- Braces an angle bracket from which a robot's geared motor hangs; one at each end of the bracket.
- Datum: the bracket's outer corner, seen on its end face. One leg runs 80 mm level, the other 79 mm down.
- The level leg is 7 mm thick, the hanging one 6 mm where the motor sits.
- The end face has M3 threads, given as distance along and down: (3, 3), (3, 33) and (43.5, 3).
- The motor lies inside the corner, 5 mm clear of the end face.
- The outside of that face is free but for two M5 screw heads at one end of the bracket. They stand 3.75 mm off the face, 33.5 and 53.5 mm along, and reach 5 mm down.
- Plates bear on the bracket's top and on the outer face of its hanging leg, and reach over the braces. No brace may stand proud of either face.
- Load: 10 N m that tries to open or close the corner, shared by the two braces.
- Six a year. Left and right should be the same part.

A flat plate on the end face braces the corner without taking room from the motor, and turned over it fits the other end too. I cut it by laser from 3 mm aluminium, which passes the M5 heads by 0.75 mm; a thicker sheet would not do.

Its outline covers the three threads: 48.5 mm along, 42 mm down, with the long side cut straight between the two tips. Each brace takes 5 N m. The two screws on the hanging leg are 30 mm apart and feel 170 N each. The two on the level leg are 40.5 mm apart and feel 125 N. The corner screw belongs to both pairs and takes both forces at right angles, 210 N together. M3 carries that easily, and the sheet is loaded in its own plane, where it is stiff.

The threads lie 3 mm from the bracket's outer faces. With 3.4 mm holes and edges flush with the bracket, 1.3 mm of metal is left beside them, so the holes are drilled after cutting. Flush leaves nothing for tolerance: before the screws are tightened, the brace is pushed inward by the 0.2 mm of play in its holes, and an edge that still stands proud is filed flush. The corners are rounded by 1 mm.

The part in CadQuery (millimetres):

```python
"""Gusset."""

import cadquery as cq

CLEAR = {3: 3.4, 4: 4.5, 5: 5.5, 6: 6.6}
SHEET = 3
MOUNT_T = 6
GUSSET_L, GUSSET_H = 48.5, 42
GUSSET_SCREWS = [(MOUNT_T / 2, -MOUNT_T / 2), (MOUNT_T / 2, -33), (43.5, -MOUNT_T / 2)]  # from the bracket's corner

gusset = (
    cq.Workplane("XY")
    .polyline([(0, 0), (0, -GUSSET_H), (MOUNT_T, -GUSSET_H), (GUSSET_L, -MOUNT_T), (GUSSET_L, 0)])
    .close()
    .extrude(SHEET)
    .edges("|Z")
    .fillet(1)
)
screws = cq.Workplane("XY").pushPoints(GUSSET_SCREWS).circle(CLEAR[3] / 2).extrude(SHEET)

result = gusset.cut(screws)
```
